A small water connection between a cooled gas nozzle and the part behind it. It stays with the nozzle and must seal again each time the nozzle is pushed on.

- Datum: the rear face of the nozzle's copper liner.
- Forward: a 5.1 mm hole, 3 deep, then a 4 mm passage.
- Backward: a 7 mm bore in PTFE, 7 deep, with a 0.5 mm lead-in and a 5.1 mm passage at its floor.
- Seal: O-ring 4.5 × 1.5, which must come away with the nozzle.
- Flow: 3 l/min of coolant from a 4 bar pump.
- The liner must seat fully, so the piece may not touch the bore's floor.
- Heat from the arc.
- 600 a year, two per nozzle.

Both ends are round and small, so it is turned from brass bar, which cuts cleanly, resists coolant and can be brazed to copper.

The front spigot is 5 mm in diameter and 2.8 long, and sits in its hole with a 0.05 mm gap for solder. A step to 6.9 mm sets the depth against the liner's face. A spigot of 3 mm, just as long as its hole is deep, could touch bottom first: with 0.1 mm of tolerance on each, the step would stand up to 0.2 mm off the face. So the spigot is 0.2 mm shorter than its hole. The rear part is 6.5 mm long, so 0.5 mm stays free at the bottom of the bore.

The O-ring sits in a groove on the piece, so it leaves with the nozzle and can be checked. The groove's floor is 4.6 mm, which holds the ring slightly stretched. In the 7 mm bore, 1.2 mm remain for the 1.5 mm cord: a 20% squeeze. The groove is 2 mm wide, so the squeezed cord has room to spread.

A 3 mm bore leaves 0.8 mm of wall under the groove. The flow reaches 50 / 7.1 = 7 m/s there, over less than 10 mm. A 0.5 mm chamfer leads the end into the soft PTFE.

The model, in OpenSCAD:

```openscad
// Nozzle nipple.

$fn = 96;

GLUE = 0.1;  // off the diameter of the rear part, which slides in its bore

COOLANT = [5, 0.8];
NIPPLE_D = 7;
NIPPLE_L = 7;
NIPPLE_SEAT = 3;  // depth of the liner's hole; the spigot ends 0.2 short of its floor, so that the step seats first
NIPPLE_GROOVE = [-4.5, -2.5];
NOZZLE_NIPPLE = [
    [1.5, 0.5 - NIPPLE_L],
    [(NIPPLE_D - GLUE) / 2 - 0.5, 0.5 - NIPPLE_L],
    [(NIPPLE_D - GLUE) / 2, 1 - NIPPLE_L],
    [(NIPPLE_D - GLUE) / 2, NIPPLE_GROOVE[0]],
    [2.3, NIPPLE_GROOVE[0]],
    [2.3, NIPPLE_GROOVE[1]],
    [(NIPPLE_D - GLUE) / 2, NIPPLE_GROOVE[1]],
    [(NIPPLE_D - GLUE) / 2, 0],
    [COOLANT[0] / 2, 0],
    [COOLANT[0] / 2, NIPPLE_SEAT - 0.4],
    [COOLANT[0] / 2 - 0.2, NIPPLE_SEAT - 0.2],
    [1.5, NIPPLE_SEAT - 0.2],
];

module nozzle_nipple() {
    rotate_extrude() polygon(NOZZLE_NIPPLE);
}

nozzle_nipple();
```
